Spilt buffer can run down the rear wall of a bench machine, and it must not reach the C14 mains inlet set in that wall of 1.52 mm steel, so each of the 500 machines built a year needs a shelter over the inlet. Measured from the inlet's centre, its flange is 31 mm wide, 36 mm high and 3 mm proud, the live pins lie 1 to 5 mm above, and a fuse drawer that must still pull out lies 6 to 14 mm below; drips also fall from a lip higher up, as far as 3.5 mm out from the wall. To one side a crank and arm sweep a circle of 23 mm radius, centred 42 mm across and 36 mm up, and on the other side a nut comes within 29 mm.

The inlet needs a roof that sheds liquid past the live pins and leaves the plug and the fuse drawer free. I fold it from laser-cut DC01 steel, 1.52 mm thick like the wall, so that the two can be seam-welded and painted together. The seam closes the joint where liquid running down the wall would otherwise get in.

The shape is an upside-down U, 42 mm wide outside. That leaves 4 mm on each side of the inlet's flange and stays clear of the crank and the nut. With its top 21 mm above the inlet's centre, it clears the flange by 1.5 mm. The sides are 20 mm high, so they end level with the bottom of the live pins and 7 mm above the fuse drawer. At 25 mm deep, the roof reaches 21.5 mm beyond the furthest drip. Front and underside stay open for the plug and for drainage.

The part in CadQuery (millimetres):

```python
"""Inlet hood.

The origin is on the wall's outer face, at the middle of the roof's top, 21 mm above the inlet's centre.
+Y points away from the wall and +Z up.
"""

import cadquery as cq

SHEET = 1.52
BEND = 1.5
HOOD = (42, 20)
HOOD_DEEP = 25


def channel(width, height, length):
    """Sheet folded to a U, open downwards and running along +Y."""
    section = cq.Plane(origin=(0, 0, 0), xDir=(1, 0, 0), normal=(0, 1, 0))
    outer = (
        cq.Workplane(section)
        .rect(width, height, centered=(True, False))
        .extrude(length)
        .edges("|Y and >Z")
        .fillet(BEND + SHEET)
    )
    inner = (
        cq.Workplane(section)
        .center(0, SHEET)
        .rect(width - 2 * SHEET, height - SHEET, centered=(True, False))
        .extrude(length)
        .edges("|Y and >Z")
        .fillet(BEND)
    )
    return outer.cut(inner)


result = channel(*HOOD, HOOD_DEEP)
```
